This bracket joins a servo's output to the next part of a 1.7 kg walking robot's leg. It serves at the hip and at the foot.

- The servo has an 18 mm disc at each end of its shaft, 32 mm over both. Each has four M2 threads on a 14 mm circle, at 45° to the leg.
- The next part bolts on 18.5 mm from the shaft's axis. It is 1.5 or 2 mm sheet with four clearance holes on a 14 mm circle. It also has a 2.05 mm hole and a 2.6 x 2.05 mm slot, 5.7 mm either side of centre, on a line square to the shaft.
- Its screws can only be driven from outside, as at the foot the servo is already in place.
- The casing round the servo turns within 16 mm of the axis.
- Covers need a 5 mm hole on the axis, and M2 threads 5 mm either side of the centre line, 10.5 mm toward the next part.
- Torque about the shaft: 0.79 N m held, 2.2 N m at stall.
- 20,000 a year.

The torque comes in through two discs and leaves through one flat joint, so the bracket is a U, stamped and bent from 1.5 mm 5052-H32. The gap of 32.1 mm slips over the discs.

At stall each leg passes 1.1 N m into the web and twists it. The shear is 3 x 1,100 / (16 x 1.5²) = 92 MPa, against a shear yield of about 110 MPa. With 1.2 mm sheet it would be 143 MPa.

Nobody can hold a nut inside, so the web is threaded. In bare 1.5 mm sheet an M2 thread is short; extruded collars 0.7 mm high bring it to 2.2 mm. They end 16.3 mm from the axis, clear of the turning casing. The cover threads in the legs have 0.5 mm collars.

Two 2 mm pegs are half-sheared out of the web and stand 0.9 mm proud. They enter the next part's hole and slot and square the joint without loose dowels. The legs narrow from 20 mm at the axis to 16 mm at the web.

The part in build123d (millimetres):

```python
"""Tapped yoke. Two pegs, half sheared out of its web, square it to the yoke or the sole plate that is screwed on."""

import math
from build123d import *

DRAFT = 2.5  # degrees; this stamped part has none, and its pins are straight
M2 = 2
DISC_CIRCLE = 14
DOWEL_AT = 5.7
DOWEL_D = 2
DISC_HOLES = [(DISC_CIRCLE / 2 * math.cos(math.radians(a)), DISC_CIRCLE / 2 * math.sin(math.radians(a))) for a in range(45, 360, 90)]
SHEET = 1.5
YOKE_BEND = 3.2
TAP_COLLAR_D, LEG_COLLAR, TAP_COLLAR = M2 + SHEET, 0.5, 0.7  # extruded, so that each thread is a diameter long or more
YOKE_INSIDE, YOKE_WEB_W, YOKE_END_R, YOKE_CENTRE_D, YOKE_HOLE_D = 32.1, 16, 10, 5, 2.2
YOKE_REACH = 18.5
YOKE_TAPS = [(5, 10.5), (-5, 10.5)]  # across the leg, and from the axis toward the web
SHEAR_H = 0.9
YOKE_FACE = YOKE_INSIDE / 2 + SHEET


def spot(axis, u, v, height):
    return Vector({"x": (height, u, v), "y": (u, height, v), "z": (u, v, height)}[axis])


def lean(height, angle=DRAFT):
    return abs(height) * math.tan(math.radians(angle))


def pin(axis, at, start, end, d, draft=0):
    """A round pin of diameter d at start, which widens toward end by the draft."""
    foot, tip = spot(axis, *at, start), spot(axis, *at, end)
    plane, length = Plane(foot, z_dir=tip - foot), abs(end - start)
    return Solid.make_cone(d / 2, d / 2 + lean(length, draft), length, plane) if draft else Solid.make_cylinder(d / 2, length, plane)


def cut(*solids):
    add(list(solids), mode=Mode.SUBTRACT)


def tap_collar(axis, at, face, height):
    return pin(axis, at, face, face + height, TAP_COLLAR_D) - pin(axis, at, face, face + height, M2)


def yoke(reach, web_hole):
    """A U about the X axis, with its web below."""
    straight = reach - SHEET - YOKE_BEND
    with BuildPart() as part:
        with BuildSketch(Plane.XZ):
            RectangleRounded(2 * YOKE_FACE, 2 * reach, YOKE_BEND + SHEET)
            RectangleRounded(YOKE_INSIDE, 2 * (reach - SHEET), YOKE_BEND, mode=Mode.SUBTRACT)
        extrude(amount=YOKE_END_R, both=True)
        with BuildSketch(Plane.YZ):
            with BuildLine():
                Polyline((YOKE_END_R, 0), (YOKE_WEB_W / 2, -straight), (YOKE_WEB_W / 2, -reach), (-YOKE_WEB_W / 2, -reach), (-YOKE_WEB_W / 2, -straight), (-YOKE_END_R, 0))
                CenterArc((0, 0), YOKE_END_R, 0, 180)
            make_face()
            Circle(YOKE_CENTRE_D / 2, mode=Mode.SUBTRACT)
            with Locations(*DISC_HOLES):
                Circle(YOKE_HOLE_D / 2, mode=Mode.SUBTRACT)
            with Locations(*((across, -along) for across, along in YOKE_TAPS)):
                Circle(M2 / 2, mode=Mode.SUBTRACT)
        extrude(amount=YOKE_FACE, both=True, mode=Mode.INTERSECT)
        with BuildSketch(Plane.XY.offset(-reach)):
            Circle(YOKE_CENTRE_D / 2)
            with Locations(*DISC_HOLES):
                Circle(web_hole / 2)
        extrude(amount=SHEET, mode=Mode.SUBTRACT)
        add([tap_collar("x", (across, -along), way * YOKE_INSIDE / 2, -way * LEG_COLLAR) for across, along in YOKE_TAPS for way in (1, -1)])
        if web_hole == M2:
            add([tap_collar("z", at, SHEET - reach, TAP_COLLAR) for at in DISC_HOLES])
    return part.part


SHEAR_PEGS = [(0, DOWEL_AT), (0, -DOWEL_AT)]

with BuildPart() as part:
    add(yoke(YOKE_REACH, M2))
    add([pin("z", at, -YOKE_REACH, -YOKE_REACH - SHEAR_H, DOWEL_D) for at in SHEAR_PEGS])
    cut(*(pin("z", at, SHEET - YOKE_REACH, SHEET - YOKE_REACH - SHEAR_H, DOWEL_D) for at in SHEAR_PEGS))

result = part.part
```
